Design the pivot pin on which a pneumatic cylinder's rear fork rocks, 30° each way and up to once a second, about a machine eye with a 12 H9 bore, 27.4 to 27.8 mm wide. Measured from the pin's centre, two PTFE-lined bushes of 12 mm bore support it from 14.4 to 24.4 mm on each side, and the fork's outer faces lie at 25.77 mm, though a fork may come out as wide as 26 mm a side; two DIN 471 retaining rings for a 12 mm shaft, 1 mm thick, stop against those faces and must allow some float but no more than 2 mm in all. The eye loads it with 2,010 N, reversing, in damp air without lubrication, nothing may pass 35 mm from the centre, and the yearly need is 20,000.

With bush centres 38.9 mm apart, a central point load bends the pin to 2,010 × 38.9 / 4 / 167.5 = 117 MPa; shear is 9 MPa. Strength is easy, so the surface decides the material. Dry linings want a hard, smooth shaft and damp air rules out bare carbon steel: hardened, passivated 420 stainless.

The pin has one plain diameter, 11.95 mm, which runs freely in bushes and eye and can be centreless ground after hardening. It is turned, grooved and parted off in one set-up.

The ring grooves are 11.5 mm across and 1.1 mm wide, with inner flanks 53 mm apart. That leaves 1.2 mm of float on the widest fork and about 1.7 mm on the nominal one, ring play included. A length of 60 mm puts 2.4 mm beyond each groove to back the ring. Of that, 1 mm is chamfer, which guides the pin into the bushes and helps spread the ring.

CAD program (OpenSCAD, mm):

```openscad
// Pin.

$fn = 96;

BASE_W = 52;
BUSH_ID = 12;
PIN_D = BUSH_ID - 0.05;  // 12 e8
PIN_L = 60;
PIN_CHAMFER = 1;
GROOVE_SPAN = BASE_W + 1;  // between the inner flanks
GROOVE_D = 11.5;
GROOVE_W = 1.1;

module pin_profile() {
    r = PIN_D / 2;
    h = PIN_L / 2;
    polygon([
        [0, -h],
        [r - PIN_CHAMFER, -h],
        [r, -h + PIN_CHAMFER],
        [r, h - PIN_CHAMFER],
        [r - PIN_CHAMFER, h],
        [0, h]
    ]);
}

module pin() {
    rotate_extrude()
        difference() {
            pin_profile();
            for (side = [-1, 1])
                translate([PIN_D / 2, side * (GROOVE_SPAN + GROOVE_W) / 2])
                    square([PIN_D - GROOVE_D, GROOVE_W], center = true);
        }
}

pin();
```
